A robot's hand turns 90 degrees each way on this part, which joins it to a small servo in the forearm. All distances run from the face of the servo's horn, which is 11 mm across with two M2 threads 3 mm either side of its centre: a plastic bearing disc fills the first 4.5 mm, with a 14 mm bore and, on the servo's side, a recess 18.4 across and 1.5 deep; the hand begins at 5, or at 4.6 in a ring round its socket; the socket is 14 mm wide and opens at 13 into the hollow hand, where a second servo lies from 15 on; a 2.2 mm screw crosses the hand at 10. It must pass on 0.44 N m at stall and keep the hand on when a visitor pulls it, which the servo's shaft can't bear alone; 120 a year.

A pull on the hand has to end in the bearing disc, so the hub gets a collar, 18 mm across and 1.4 thick, that sits in the disc's recess with 0.1 mm of play. The servo's shaft gives by that much before the disc takes over. The rest is a plain 13.9 mm journal, which runs in the disc and carries on into the hand's socket.

I turn it from 6061 bar in one chucking, so that journal and collar face are true to each other. It is 13 mm long, flush with the socket's open end, and has a chamfered end to find its way in. The heads of its two long screws stand 1.6 mm out of that end, to 14.6, and clear the hand's servo by 0.4 mm.

Two 2.1 mm holes run through it for long M2 screws into the horn. They are drilled close, because these screws carry the torque: 0.44 / 0.006 = 73 N each. The hand's own screw passes a 2.3 mm cross hole and takes 0.44 / 0.0139 = 32 N at each side, so it both drives the hand and holds it on.

The model, in CadQuery:

```python
"""Wrist hub."""

import cadquery as cq

UPPER_ARM, FOREARM, WRIST_GAP = 46, 57, 0.5
WRIST_Z = -UPPER_ARM - FOREARM
M2_CLOSE = 2.1  # drilled where screws locate a piece or pass torque into a plastic
MICRO_HORN = 3
MICRO_HOLES = ((0, 3), (0, -3))
WRIST_SERVO_Z, WRIST_HUB_D, WRIST_HUB_L, WRIST_PIN_D, WRIST_PIN_Z = WRIST_Z + 7.5, 13.9, 13, 2.3, 5
WRIST_COLLAR = (18, 1.4)

WRIST_HUB_PROFILE = ((0, 0), (WRIST_COLLAR[0] / 2, 0), (WRIST_COLLAR[0] / 2, WRIST_COLLAR[1]), (WRIST_HUB_D / 2, WRIST_COLLAR[1]),
    (WRIST_HUB_D / 2, WRIST_HUB_L - 0.5), (WRIST_HUB_D / 2 - 0.5, WRIST_HUB_L), (0, WRIST_HUB_L))
WRIST_HUB_Z = WRIST_Z - WRIST_GAP - WRIST_SERVO_Z + MICRO_HORN  # in the hand's frame

hub = cq.Workplane("XZ").polyline(WRIST_HUB_PROFILE).close().revolve(360, (0, 0), (0, 1))
hub = hub.cut(cq.Workplane("XY").pushPoints(MICRO_HOLES).circle(M2_CLOSE / 2).extrude(WRIST_HUB_L))
# the hand's middle screw goes through here
hub = hub.cut(cq.Workplane("YZ").center(0, WRIST_PIN_Z - WRIST_HUB_Z).circle(WRIST_PIN_D / 2).extrude(10, both=True))

result = hub
```
